- Rigid core of a robot vacuum's drive wheel, between a soft tyre and a steel axle.
- Datum: on the axle, z 0 at the face of the gear case beside the wheel, wheel toward −z; mm.
- Tyre: moulded on to the finished hub; inside radius 29, from z −20 to −2.
- Axle: knurled end 4.56 across, from z −18 to −4.2, pressed in.
- Gear case: a bush boss 13 across stands out to z −4. Hair must not wind in behind the wheel and reach it.
- Load: 33 N at the tread, and 0.65 N m of torque in either direction.
- Yearly need: 60,000.

The hub is an open pan in ABS: a 2 mm disc on the far side, a 2 mm rim for the tyre and a boss for the axle. Eight ribs, 1.5 mm thick, tie the rim to the middle, so it stays round under load. They can't hold it against the pressure of the tyre's moulding: between them about 20 mm of rim stands bare, and at only 10 MPa it would see roughly 10 × 29 / 2 = 145 MPa, where ABS yields at about 40. So the tyre's mould needs a core that fills the pan between the ribs and backs the rim.

The open side faces the gear case, which lets the hub lap over the bush boss. A ring of 7.1 mm inner radius at its root reaches to z −1, so it covers the boss by 3 mm with about 0.9 mm of gap. Hair has to turn twice to get to the axle.

The bore needs extra work. Drafted at 0.6 degrees over its length it would be about 0.3 mm wider at one end, and the press fit would grip only at the other. So it is cored small and drilled straight to 4.5 mm. Over 13.8 mm of knurl the peak torque then shears the plastic by 285 N / 198 mm² = 1.4 MPa.

The model, in build123d:

```python
"""Wheel hub."""

from functools import cache
from math import radians, tan
from build123d import *

DRAFT = 0.6
WALL = 2
WHEEL_W = 18
RIM_R = 29


def outline(*corners):
    """A flat face through corners (x, y) or (x, y, radius)."""
    if sum(a[0] * b[1] - b[0] * a[1] for a, b in zip(corners, corners[1:] + corners[:1])) < 0:
        corners = corners[::-1]
    face = Face(Wire.make_polygon([(c[0], c[1], 0) for c in corners]))
    for x, y, r in (c for c in corners if len(c) > 2 and c[2]):
        face = face.fillet_2d(r, [face.vertices().sort_by_distance((x, y, 0))[0]])
    return face


def rect(x0, x1, y0, y1, r=0):
    return outline((x0, y0, r), (x1, y0, r), (x1, y1, r), (x0, y1, r))


def pad(face, z0, z1, draft=DRAFT):
    """An extrusion that has the face's size at z0 and narrows toward z1."""
    face = face if face.normal_at().Z > 0 else -face
    way = (0, 0, abs(z1 - z0))
    solid = Solid.extrude_taper(face, way, draft) if draft else Solid.extrude(face, way)
    return (solid if z1 > z0 else solid.mirror(Plane.XY)).translate((0, 0, z0))


def block(x0, x1, y0, y1, z0, z1, r=0, draft=DRAFT):
    return pad(rect(x0, x1, y0, y1, r), z0, z1, draft)


def pin(d, z0, z1, at=(0, 0), draft=DRAFT):
    """A round boss or hole of diameter d at z0 that narrows toward z1."""
    plane, h = Plane((*at, z0), (1, 0, 0), (0, 0, 1 if z1 > z0 else -1)), abs(z1 - z0)
    return Solid.make_cone(d / 2, d / 2 - h * tan(radians(draft)), h, plane) if draft else Solid.make_cylinder(d / 2, h, plane)


def rod(d, z0, z1, at=(0, 0)):
    return pin(d, z0, z1, at, 0)


def turned(*section, start=0, end=360):
    """A revolve about z of the section (r, z) or (r, z, radius)."""
    return Solid.revolve(Plane.XZ * outline(*section), end - start, Axis.Z).rotate(Axis.Z, start)


def spun(solid, angle):
    return solid.rotate(Axis.Z, angle)


def cut(solids):
    add(solids, mode=Mode.SUBTRACT)


WHEEL_Z, HUB_END, HUB_BORE = (-2 - WHEEL_W, -2), -4.2, 4.5


@cache
def make_wheel_hub():
    z0, z1 = WHEEL_Z
    with BuildPart() as hub:
        add(turned((0, z0), (RIM_R, z0), (RIM_R - 0.2, z1), (RIM_R - 2, z1), (RIM_R - 2.2, z0 + WALL), (4.7, z0 + WALL), (4.5, HUB_END), (0, HUB_END)))
        add(turned((7.1, z0 + 1), (8.9, z0 + 1), (8.6, z1 + 1), (7.4, z1 + 1)))  # labyrinth round the bush
        add([spun(block(8, RIM_R - 1, -0.75, 0.75, z0 + 1, z1 - 3), a) for a in range(0, 360, 45)])
        cut(rod(HUB_BORE, z0, 0))
    return hub.part


result = make_wheel_hub()
```
